A toothed belt, 15 mm wide with 5 mm pitch, bends the elbow of an assistive robot arm; this pulley takes its pull and must turn exactly with a 28-tooth driver. It sits on the end of a 35 mm hub with a 16 mm bore, which has six M3 threads on a 21.5 mm circle and two 3 mm dowels on a 28 mm circle, opposite each other and midway between threads, standing out 3.5 mm. Starting 1.5 mm behind the hub's end, it also clamps the hub's bearings through a 35 x 41 mm shim. On its far side it houses a 15 x 28 x 7 ball bearing for a shaft through the middle, loaded with 0.9 kN by other belts. The drive slips at 19 Nm. The housing is 59 mm wide inside, and the lane is 16.5 mm long; 0.5 mm beyond it turns the next belt's pulley, with a 52 mm flange on its near side. Yearly need: 100.

Equal turning fixes 28 teeth. At their pitch radius of 22.3 mm, 19 Nm is a belt pull of 850 N. I turn the pulley from 7075-T6, with rim and bearing seat in one chucking so that they run true to each other, and mill the round-bottomed grooves afterwards.

A 35.04 mm recess, 1.5 mm deep, centres it on the hub, and the ring outside that recess presses on the shim. The web behind is 4.5 mm thick. Six 3.4 mm holes take the clamping screws, with room cut round their heads below the bearing. Two 3.02 mm holes fit the dowels, which can carry the torque alone: 19 Nm / (2 x 14 mm) is 680 N each.

The bearing seat is 27.99 mm wide and 7 mm deep. There is one 48 mm flange, on the hub side, so the belt slides on from the open side.

CAD program (CadQuery, mm):

```python
"""Elbow pulley. Spigoted, dowelled and screwed to the end of the elbow hub, where it clamps the two bearings through a shim. z = 0 is the face on the shim, 1.5 behind the hub's end, and z runs away from the hub."""

import math
import cadquery as cq

LEAD = 0.5  # lead-in of bores, seats and spigots
RUN = 0.04  # play on the hub, added to the recess
TIGHT = 0.02
SNUG = 0.01  # light press of a bearing's seat
CLEAR = {3: 3.4, 4: 4.5, 5: 5.5}
BEARINGS = {686: (6, 13, 5), 688: (8, 16, 5), 6800: (10, 19, 5), 6802: (15, 24, 5), 6805: (25, 37, 7), 6808: (40, 52, 7), 6810: (50, 65, 7), 6902: (15, 28, 7), 6907: (35, 55, 10)}
THIN = 7  # width of the 68xx bearings from 20 mm up, and of the 6902
NEST = ("grip", "roll", "bend", "forearm", "elbow", "shoulder")
NEST_BORE = dict(zip(NEST, (0, 6, 9, 12, 16, 21)))
PULLEYS = dict(zip(NEST, ((3, 30, 4, 45, 20, 25), (3, 45, 6, 51, 12.5, 19.5), (3, 52, 6, 52, 5, 12), (3, 52, 6, 52, -2.5, 4.5), (5, 28, 15, 48, -19.5, -3))))
GT = {3: dict(line=0.38, groove=2, depth=1.2, back=1.25, flange=0.8), 5: dict(line=0.57, groove=3.2, depth=2, back=1.9, flange=1)}  # round-bottomed GT grooves
PULLEY_SPIGOT = 1.5
PULLEY_WEB = 6
PULLEY_CIRCLE = 21.5
PULLEY_DOWEL_CIRCLE = 28


def pulley_r(drive):
    pitch, teeth = PULLEYS[drive][:2]
    return round(pitch * teeth / math.pi / 2 - GT[pitch]["line"], 2)


def pulley_l(drive):
    return PULLEYS[drive][5] - PULLEYS[drive][4]


def toothed_rim(drive, *inside):
    """One flange at z = 0; the next pulley's flange guides the belt's other edge. inside: the rest of its section, from the outer face round to the flange."""
    pitch, teeth, _, flange_d = PULLEYS[drive][:4]
    r, length, gt = pulley_r(drive), pulley_l(drive), GT[pitch]
    section = [
        (flange_d / 2 - 0.2, 0),
        (flange_d / 2, 0.2),
        (flange_d / 2, gt["flange"]),
        (r, gt["flange"]),
        (r, length - 0.2),
        (r - 0.2, length),
        *inside,
    ]
    grooves = (
        cq.Workplane("XY")
        .workplane(offset=gt["flange"])
        .polarArray(r, 180 / teeth, 360, teeth)
        .slot2D(2 * gt["depth"], gt["groove"])
        .extrude(length)
    )
    return cq.Workplane("XZ").polyline(section).close().revolve(360, (0, 0), (0, 1)).cut(grooves)


def belt_bearing_seat(floor):
    """In the outer face of an elbow belt's pulley, for the 6902 that takes the pull of the four small belts; the relief behind it goes down to `floor`."""
    r, length = (BEARINGS[6902][1] - SNUG) / 2, pulley_l("elbow")
    return [(r + LEAD, length), (r, length - LEAD), (r, length - THIN), (PULLEY_RELIEF_R, length - THIN), (PULLEY_RELIEF_R, floor)]


PULLEY_RELIEF_R = BEARINGS[6902][1] / 2 - 2

bore, recess = NEST_BORE["elbow"] / 2, (BEARINGS[6907][0] + RUN) / 2

screw_holes = cq.Workplane("XY").polarArray(PULLEY_CIRCLE / 2, 0, 360, 6).circle(CLEAR[3] / 2).extrude(PULLEY_WEB)
# room for the heads
head_room = (
    cq.Workplane("XY")
    .workplane(offset=PULLEY_WEB)
    .polarArray(PULLEY_CIRCLE / 2, 0, 360, 6)
    .circle(2.9)
    .extrude(THIN)
)
dowel_holes = (
    cq.Workplane("XY")
    .workplane(offset=PULLEY_SPIGOT)
    .polarArray(PULLEY_DOWEL_CIRCLE / 2, 30, 360, 2)
    .circle((3 + TIGHT) / 2)
    .extrude(4.5)
)

result = (
    toothed_rim(
        "elbow",
        *belt_bearing_seat(PULLEY_WEB),
        (bore, PULLEY_WEB),
        (bore, PULLEY_SPIGOT),
        (recess, PULLEY_SPIGOT),
        (recess, 0.3),
        (recess + 0.3, 0),
    )
    .cut(screw_holes)
    .cut(head_room)
    .cut(dowel_holes)
)
```
